Where three flat cables leave a coil in a robot's wrist, a small clip must hold them without crushing them, and this piece closes it. The cables are 1.7 mm thick each and stand on edge between two rubber pads, 12 × 10 × 1 mm, which should be squeezed by 0.2 mm each. One pad sits on the clip's fixed jaw, the other on this piece. Measured from the middle of the stack, the clip's opposite wall is 12.35 mm away at its floor and leans outward by 15°. The clip is 12 mm long and has 11 mm of height above that floor. An M3 thread lies under the floor, 7.85 mm from the middle. 400 sets a year.

Turning a screw should push the pad sideways, and the leaning wall offers that. A wedge with the same 15° slope moves toward the cables as it is screwed down. The last 0.4 mm of squeeze, 0.2 for each pad, takes 0.4 / tan 15° = 1.5 mm of screw travel. The wedge's foot then meets the clip's floor, so size and not feel sets the grip, with 6.7 mm between the jaws. But clip and wedge are both printed, to about ±0.2 mm each, and together that can use up the whole 0.4 mm and leave the cables loose. So each wedge is first screwed home in its own clip without its pads, held back against the leaning wall because its screw hole leaves it 0.6 mm of play toward the cables, and the gap is gauged: if it is wider than 6.7 mm, tape behind a pad makes up the difference; if it is narrower, the wedge's slope is sanded.

Since it moves sideways, the M3 screw passes through a 4.2 mm hole. The head is sunk 3.5 mm, so nothing stands above the clip. The piece is 12 mm long and 11 high, 9 mm wide at the foot and about 12 at the top.

Printed from PA12 powder, it needs no mould, which 400 a year would hardly repay. It also has no hard edge to cut a cable.

The part in build123d (millimetres):

```python
"""Clip wedge. The origin is the wrist's centre: the stack's middle lies at y = -14, the clip's floor at z = -65, and the wedge's top points toward -z."""

import math
from dataclasses import dataclass, replace
from build123d import *

PITCH = {3: 0.5, 4: 0.7, 5: 0.8, 6: 1, 8: 1.25, 10: 1.5, 12: 1.75}
HEAD = {3: 5.5, 4: 7, 5: 8.5, 6: 10, 8: 13, 10: 16, 12: 18}  # ISO 4762
DRAFT = 1.2


def grid(xs, ys):
    return tuple((x, y) for x in xs for y in ys)


@dataclass(frozen=True)
class Bolts:
    """Cap screws along z at the spots: their thread starts at the level "face", and their heads bear "grip" further on, toward "way"."""
    d: int
    length: int
    spots: tuple
    face: float
    grip: float
    way: int = 1
    through: float = 0  # thickness of a wall that is tapped right through

    @property
    def head(self):
        return self.face + self.way * self.grip

    @property
    def depth(self):
        return self.through or self.length - self.grip + math.ceil(1.5 * PITCH[self.d])

    @property
    def drilled(self):
        return self.through or self.depth + 2 * PITCH[self.d]


RIBBON = 1.7
RIBBON_CLIP_AT = (52, -14)
JAW_LENGTH = 12
JAW_HEIGHT = 12
JAW_WIDTH = 9
JAW_FLOOR = 1
JAW_BACK = 24
WEDGE_FOOT, WEDGE_ANGLE, WEDGE_HOLE, GRIP_PAD, GRIP_SQUEEZE = 9, 15, 4.2, (12, 10, 1), 0.2
JAW_GAP = 3 * RIBBON + 2 * (GRIP_PAD[2] - GRIP_SQUEEZE)
LEFT_FLOOR = -64
RIBBON_CLIP_BOLTS = Bolts(3, 16, grid(RIBBON_CLIP_AT[:1], [RIBBON_CLIP_AT[1] + y for y in (-(JAW_GAP + JAW_WIDTH) / 2, JAW_BACK - JAW_WIDTH / 2)]), LEFT_FLOOR, JAW_HEIGHT - 3.5, -1)
WEDGE_BOLTS = replace(RIBBON_CLIP_BOLTS, spots=((RIBBON_CLIP_AT[0], RIBBON_CLIP_AT[1] + (JAW_GAP + WEDGE_FOOT) / 2),))
CUT = Mode.SUBTRACT
UP = (Align.CENTER, Align.CENTER, Align.MIN)


def slope(height, angle=DRAFT):
    return abs(height) * math.tan(math.radians(angle))


def discs(d, a, b, spots=((0, 0),), on=Plane.XY, mode=Mode.ADD):
    """Cylinders from level a to level b of a plane."""
    with Locations(*[Location(on) * Pos(x, y, min(a, b)) for x, y in spots]):
        Cylinder(d / 2, abs(b - a), align=UP, mode=mode)


def lay(sketch, level=0, on=Plane.XY):
    return sketch.moved(Location(on) * Pos(0, 0, level))


def prism(sketch, a, b, on=Plane.XY, taper=0, mode=Mode.ADD):
    """A sketch extruded from level a to level b; it narrows toward b."""
    extrude(lay(sketch, a, on), amount=abs(b - a), dir=on.z_dir * math.copysign(1, b - a), taper=taper, mode=mode)


def outline(points):
    """A polygon; a third number rounds that corner."""
    with BuildSketch() as sketch:
        corners = [p[:2] for p in points]
        if sum(a[0] * b[1] - a[1] * b[0] for a, b in zip(corners, corners[1:] + corners[:1])) < 0:
            corners.reverse()
        Polygon(*corners, align=None)
        for x, y, radius in (p for p in points if len(p) > 2):
            fillet(sketch.vertices().sort_by_distance((x, y, 0))[0], radius)
    return sketch.sketch


AT_JAWS = Pos(*RIBBON_CLIP_AT, LEFT_FLOOR)
ALONG_JAWS = Plane(AT_JAWS * Location(Plane.YZ))


def wedge_section():
    face, back = JAW_GAP / 2, JAW_GAP / 2 + WEDGE_FOOT
    return outline([(face, -JAW_FLOOR), (back, -JAW_FLOOR), (back + slope(JAW_HEIGHT - JAW_FLOOR, WEDGE_ANGLE), -JAW_HEIGHT), (face, -JAW_HEIGHT)])


def sunk(bolts, d):
    """Holes through the piece, with the screws' heads sunk."""
    discs(d, bolts.face, bolts.head, bolts.spots, mode=CUT)
    discs(d + HEAD[bolts.d] - bolts.d, bolts.head, LEFT_FLOOR - JAW_HEIGHT, bolts.spots, mode=CUT)


with BuildPart() as part:
    prism(wedge_section(), -JAW_LENGTH / 2, JAW_LENGTH / 2, ALONG_JAWS)
    sunk(WEDGE_BOLTS, WEDGE_HOLE)

result = part.part
```
